- A belt idler turns on a fixed 12 mm axle inside a folded steel beam. This part secures the axle's rear end to the beam's outer face.
- Datum: the axle's axis, at the beam's outer face. The axle's end is flush with that face and stands in a 12.2 mm hole through a 3 mm wall.
- The axle has an M6 thread in its end, 13 mm deep.
- The axle's front end butts against the inside of the beam's front wall, and an M6 screw through that wall holds it there.
- The wall carries the belt's radial pull. Along the axle, expect up to 30 N from belt wander, a tenth of the 300 N peak pull.
- Room: a ledge 40 mm above the axis stands 4 mm out from the face. A clear guard hangs 30 mm behind the face.
- Indoors and dry; visible through the guard.
- 200 a year.

A round cover with one central screw does the job, so it is turned from stainless 303 bar and parted off. This steel cuts freely and needs no coating where it can be seen.

The disc is 34 mm across. It overlaps the 12.2 mm hole by 10.9 mm all round, so it bears on the 3 mm wall. The screw clamps it to the axle's flush end, so the axle cannot slide forward into the beam. Rearward, the screw at the axle's front end holds it. Either M6 screw carries the 30 N with ease.

At 5 mm thick, it takes the head of a countersunk M6 screw flush. The cone is 3.4 deep and leaves 1.6 mm of straight hole below it. An M6 x 16 screw then enters the axle by 11 mm, within its 13 mm thread. A 1 mm chamfer breaks the outer edge.

The part in CadQuery (millimetres):

```python
"""Axle cap. z = 0 lies on the beam's outer face, and z points level, away from the beam."""

import cadquery as cq

CLEAR = {2: 2.4, 2.5: 2.9, 3: 3.4, 4: 4.5, 5: 5.5, 6: 6.6, 10: 11}


def countersink(body, size):
    """Through holes for ISO 10642 screws."""
    head, clear = 2.24 * size, CLEAR[size]
    return body.cskHole(clear, head, 90)


CAP_THICK = 5


def make_axle_cap():
    cap = cq.Workplane("XY").circle(17).extrude(CAP_THICK).faces(">Z").edges().chamfer(1)
    return countersink(cap.faces(">Z").workplane(origin=(0, 0, CAP_THICK)), 6)


result = make_axle_cap()
```
